Each front leg of a drone's landing skid plugs into the hull frame, and this part receives it. The leg is a 38.1 mm tube that rises at 43.4° from the vertical, and its square end stops with one edge against the underside of a level hub plate. Take the point where the leg's axis meets that underside as datum. A bulkhead plate runs beside the leg, parallel to it, with its near face 25.4 mm from the axis. Both plates are welded aluminium.

In a 4 g landing the runner pushes up with 3.7 kN, about 500 mm to the side of the receiving end, which makes up to 1.8 kN·m of bending. The leg must slide in by hand and come out for replacement. In use the skid's rear leg, which is screwed to the frame, keeps it from sliding out. Room along the axis is 167 mm, from the datum down to the rubber seal round the leg. Make 120 a year, for wet outdoor use.

A round sleeve holds the leg against every sideways push, and lets it slide out once the rear leg is freed. It is 6061, like the plates, so it can be welded to them. The outside is 50.8 mm, which brings its flank exactly against the bulkhead 25.4 mm from the axis.

The bore is 38.6 mm, 0.5 mm over the leg, and leaves a 6.1 mm wall. Welding distorts a bore, so it is honed afterwards.

Length decides how hard the leg presses. The sleeve is 165 mm long on its axis, but the leg's square end meets the plate 18 mm short of the datum, so 147 mm of the leg sit in it. Over 147 mm, 1.8 kN·m becomes a pair of forces of at least 12 kN at the ends, and a shorter sleeve would raise them. The top is sawn at 43.4° to lie flat under the hub plate, and the lower end is square. The plate closes the top, so the leg's thrust goes straight into it.

CAD program (CadQuery, mm):

```python
"""Bow sleeve.

The origin is the centre of the square lower end. x runs up the axis and meets the hub plate's underside, the datum, at x = 165; z points to the sleeve's upper side.
This sleeve has no cross holes.
"""

import math
import cadquery as cq


def sin(angle):
    return math.sin(math.radians(angle))


def cos(angle):
    return math.cos(math.radians(angle))


def tan(angle):
    return math.tan(math.radians(angle))


SKID_D = 38.1
SKID_LEAN = 36
SKID_BEND = 64
BOW_SLEEVE_D, BOW_SLEEVE_L, LEG_PLAY = 50.8, 165, 0.5
BOW_CLIMB = sin(SKID_BEND) * cos(SKID_LEAN)
BOW_SLANT = math.degrees(math.acos(BOW_CLIMB))

d, wall, length, bevel = BOW_SLEEVE_D, (BOW_SLEEVE_D - SKID_D - LEG_PLAY) / 2, BOW_SLEEVE_L, -BOW_SLANT

tube = cq.Workplane("YZ").circle(d / 2).circle(d / 2 - wall).extrude(length + d)
offcut = (
    cq.Workplane("XZ")
    .polyline([
        (length - d * tan(bevel), -d),
        (length + 2 * d, -d),
        (length + 2 * d, d),
        (length + d * tan(bevel), d),
    ])
    .close()
    .extrude(d, both=True)
)

result = tube.cut(offcut)
```
